- The part carries up to 6 kg of customers' equipment on a small six-wheel robot. Boards are fixed with M2.5 screws, anywhere on at least 250 × 70 mm.
- Datum: the deck's centre, x forward, y left.
- It rests on eight posts, tapped M3, at x ±21 and ±133, y ±33.
- Three shock brackets press up against its underside at x 0 and ±105, each with 23 N when the robot stands fully loaded and 35 N where its shocks' bump stops begin. Each has M3 threads at y ±5.5.
- The nuts and heads of the shocks' pins lie 6.5 to 10 mm fore and aft of each bracket's centre, at y ±10, 7 mm below the deck. A spanner should reach them from above.
- Length is limited to 320 mm. Use is dry, with handling by pupils.
- 5,000 a year.

A flat plate does this job, and at this volume one die can pierce all its holes and blank it in a single stroke. It is 2 mm aluminium 5052-H32, deburred by belt and brush and painted.

The size, 280 × 80 mm with 4 mm corners, puts the edge 7 mm outside the end posts. The plate exceeds the area asked for, and its outer holes span it, as shown below. Over each shock bracket a pair of windows, 14 × 36 mm, opens above the pins' nuts and heads.

Between each pair a strip 10 mm wide takes the bracket's push. Where the bump stops begin, it sees at its screw holes 17.5 N × 12.5 mm = 219 N mm on 6.8 mm of width, or about 48 MPa, which is low for this alloy.

Equipment goes on 3 mm holes, which give an M2.5 screw half a millimetre of play. They repeat every 14 mm both along and across, and are left out where less than 3 mm of metal would remain to another cut.

The outer rows are 5 × 14 = 70 mm apart, as asked, and leave 3.5 mm of metal to the edge. At the lower deck's pitch of 12 mm they would be 60 mm apart, 10 mm short. The 19 columns span 18 × 14 = 252 mm. With 20, the end posts would take the place of the corner holes, and the outer rows would be 238 mm long, 12 mm short of 250. Over the windows there can be no holes, so a board there must reach the holes beside them or sit on an adapter plate.

The part in build123d (millimetres):

```python
"""Top deck. The program also serves the robot's lower deck, whose notches, switch tab and other cuts are skipped here."""

from math import hypot
from build123d import *

SHEET = 2
BEND_R = 2
M3_CLEAR, M3_CLOSE = 3.4, 3.2  # at the posts; at the shock brackets
M25_CLEAR = 2.6
DECK_L, DECK_W, DECK_R = 280, 80, 4
GRID_D, GRID_X, GRID_Y, GRID_COLUMNS, GRID_ROWS = 3, 14, 12, 20, 6
TOP_GRID_Y, TOP_GRID_COLUMNS = 14, 19  # the top deck's holes span 252 x 70; the lower deck keeps 12 and 20, which suit its cable ties
GRID_WEB = 3  # least metal between a grid hole and any other cut
AXLE_PITCH = 105
AXLES = (AXLE_PITCH, 0, -AXLE_PITCH)
WINDOW_L, WINDOW_W, WINDOW_R, WINDOW_X = 14, 36, 5, 12  # a pair over each shock bracket
NOTCH_L, NOTCH_Y, NOTCH_R = 30, 19, 3  # lower deck only: the shocks pass through these
POSTS = [(x, y) for x in (133, 21, -21, -133) for y in (33, -33)]
PANEL_X = -AXLE_PITCH / 2
PANEL_W = 32
RELIEF = 3
PANEL_Y = DECK_W / 2 - SHEET
HINGE_BOLT_Y = 9
PEGS = [(7, 11), (-7, -11)]
PEG_HOLE = 3.2
FORK_BOLT_Y = 5.5
PLUG_W = 16
PLUG_T = 8.2
PLUG_SCREW_X = 12.5
PLUG_X, PLUG_Y = 42, {1: 32, -1: 20.5}  # lower deck only: left and right power plug
SOCKET_X, SOCKET_Y = dict(zip(AXLES, (66, 46, -66))), 8
SOCKET_NECK = (7, 10)
PANEL_PLAY = 0.2
BOTH = (1, -1)


def outline(corners):
    """A face from corners (x, y) or (x, y, radius)."""
    with BuildSketch() as sketch:
        with BuildLine():
            Polyline([c[:2] for c in corners], close=True)
        make_face()
        for x, y, radius in (c for c in corners if len(c) == 3):
            fillet(sketch.vertices().sort_by_distance((x, y, 0))[0], radius)
    return sketch.sketch.face()


def oblong(x, y, length, width, radius):
    return [(x + i * length / 2, y + j * width / 2, radius) for i, j in ((-1, -1), (1, -1), (1, 1), (-1, 1))]


def keyed(x, y, length, width, key):
    """An oblong with two corners cut off at its +x end."""
    a, b = length / 2, width / 2
    return [(x - a, y - b, 1), (x + a - key, y - b, 1), (x + a, y + key - b, 1), (x + a, y + b - key, 1), (x + a - key, y + b, 1), (x - a, y + b, 1)]


def panel_root(tip):
    """The lower deck's left edge at the switch's tab, from front to rear. tip: (y,) or (y, radius) of the tab's end."""
    half, floor = PANEL_W / 2, PANEL_Y - BEND_R - SHEET
    front = [(half + RELIEF, DECK_W / 2, 1), (half + RELIEF, floor, 1), (half, floor, 1), (half, *tip)]
    return [(PANEL_X + s * x, *rest) for s in BOTH for x, *rest in front[::s]]


def deck_cuts(lower, tip=(PANEL_Y - BEND_R,)):
    """A deck's outline, its windows and its holes (x, y, d)."""
    edge = oblong(0, 0, DECK_L, DECK_W, DECK_R)
    holes = [(x, y, M3_CLEAR) for x, y in POSTS]
    if lower:
        right = [(x + i * NOTCH_L / 2, -y, NOTCH_R) for x in AXLES[::-1] for i, y in ((-1, DECK_W / 2), (-1, NOTCH_Y), (1, NOTCH_Y), (1, DECK_W / 2))]
        left = [(-x, -y, r) for x, y, r in right]
        edge = [edge[0], *right, *edge[1:3], *left[:8], *panel_root(tip), *left[8:], edge[3]]
        windows = [oblong(x, s * SOCKET_Y, *(size + PANEL_PLAY for size in SOCKET_NECK), 1) for x in SOCKET_X.values() for s in BOTH]
        windows += [keyed(PLUG_X, y, PLUG_W + PANEL_PLAY, PLUG_T + PANEL_PLAY, 2) for y in PLUG_Y.values()]
        holes += [(x, s * HINGE_BOLT_Y, M3_CLEAR) for x in AXLES for s in BOTH]
        holes += [(x + a, b, PEG_HOLE) for x in AXLES for a, b in PEGS]
        holes += [(PLUG_X + s * PLUG_SCREW_X, y, M25_CLEAR) for y in PLUG_Y.values() for s in BOTH]
    else:
        windows = [oblong(x + s * WINDOW_X, 0, WINDOW_L, WINDOW_W, WINDOW_R) for x in AXLES for s in BOTH]
        holes += [(x, s * FORK_BOLT_Y, M3_CLOSE) for x in AXLES for s in BOTH]
    plate = (outline(edge) - [outline(w) for w in windows]).face()
    pitch, columns = (GRID_Y, GRID_COLUMNS) if lower else (TOP_GRID_Y, TOP_GRID_COLUMNS)
    for spot in GridLocations(GRID_X, pitch, columns, GRID_ROWS):
        x, y, _ = spot.position
        from_cuts = min(wire.distance_to((x, y, 0)) for wire in plate.wires())
        from_holes = min(hypot(x - a, y - b) - d / 2 for a, b, d in holes)
        if plate.is_inside((x, y, 0)) and min(from_cuts, from_holes) >= GRID_D / 2 + GRID_WEB:
            holes.append((x, y, GRID_D))
    return edge, windows, holes


lower = False

edge, windows, holes = deck_cuts(lower)
with BuildPart() as plate:
    with BuildSketch():
        add(outline(edge))
        add([outline(w) for w in windows], mode=Mode.SUBTRACT)
        for size in {d for _, _, d in holes}:
            with Locations([(x, y) for x, y, d in holes if d == size]):
                Circle(size / 2, mode=Mode.SUBTRACT)
    extrude(amount=SHEET)

result = plate.part
```
